- Needed: 3,000 a year, two in each prosthetic foot.
- Each lines a bolt hole in a carbon fibre blade, keeps the M8 bolt off the cut fibres, and locates the parts clamped above and below.
- Datum: the blade's upper face. The hole is 10 mm H7 and 9.5 mm long.
- Above: a 0.5 mm liner, then a seat in the ankle block, 10 mm across and 2 mm deep.
- Below: a 0.5 mm liner, then a seat in a washer plate, 10.2 mm across and 2 mm deep.
- The two sleeves stand 28 mm apart and must hold the toe's direction within 0.5°.
- The bolts' clamp must pass through the blade, never through the sleeve.
- Wet and salty; metal must not touch carbon.

A metal bush would bring back the corrosion it should prevent, so the sleeve is phenolic laminate. It is drilled, turned and parted from rod.

The outside is 9.95 mm. Its 0.05 mm of play in the seat, over 28 mm, lets the toe turn only 0.1° either way. The sleeves can be bonded as far off centre in the blade's holes, which makes about 0.2° in all, still within the 0.5°. The bore is 8.2 mm, which clears the M8 bolt and leaves a wall of just under 0.9 mm. That is enough for a part that locates and insulates but takes no clamp.

The space between the two seat floors is 9.5 + 2 × 2.5 = 14.5 mm. The sleeve is 13.9 mm long, so with equal ends it stops 0.3 mm short of each floor and the bolts cannot squeeze it. It still enters each seat by 1.7 mm. A 0.3 mm chamfer on both outer edges leads it in.

The part in build123d (millimetres):

```python
"""Sleeve. Bonded in the blade, it pilots ankle block and washer plate, and keeps the bolt off the cut fibres. It carries
no clamp load. Its z = 0 is its lower end, 11.7 mm below the blade's upper face; z runs up toward the block."""

from build123d import *

LAMINATE = dict(prepreg="carbon fibre and toughened epoxy, 58 % fibre", ply=0.25, density=1.55, modulus_mpa=84000,
                strength_mpa=920, half_stack=(45, 0, 0, 45, 0, 0, 45, 0, 0, 45, 0, 45, 0, 45, 0, 45, 0, 45, 0))
ROOT_T = 2 * len(LAMINATE["half_stack"]) * LAMINATE["ply"]  # under the block
EDGE_BREAK = 0.3
SLEEVE_D, SLEEVE_BORE = 10, 8.2  # hollow dowels in H7 holes of blade and block
SLEEVE_PLAY, SLEEVE_SEAT_L, SLEEVE_END_GAP = 0.05, 2, 0.3
LINER_T = 0.5
SLEEVE_PROUD = LINER_T + SLEEVE_SEAT_L - SLEEVE_END_GAP  # of each face of the blade
SLEEVE_L = ROOT_T + 2 * SLEEVE_PROUD

with BuildPart() as sleeve:
    with BuildSketch():
        Circle((SLEEVE_D - SLEEVE_PLAY) / 2)
        Circle(SLEEVE_BORE / 2, mode=Mode.SUBTRACT)
    extrude(amount=SLEEVE_L)
    chamfer(sleeve.edges().filter_by(GeomType.CIRCLE).group_by(SortBy.RADIUS)[-1], EDGE_BREAK)

result = sleeve.part
```
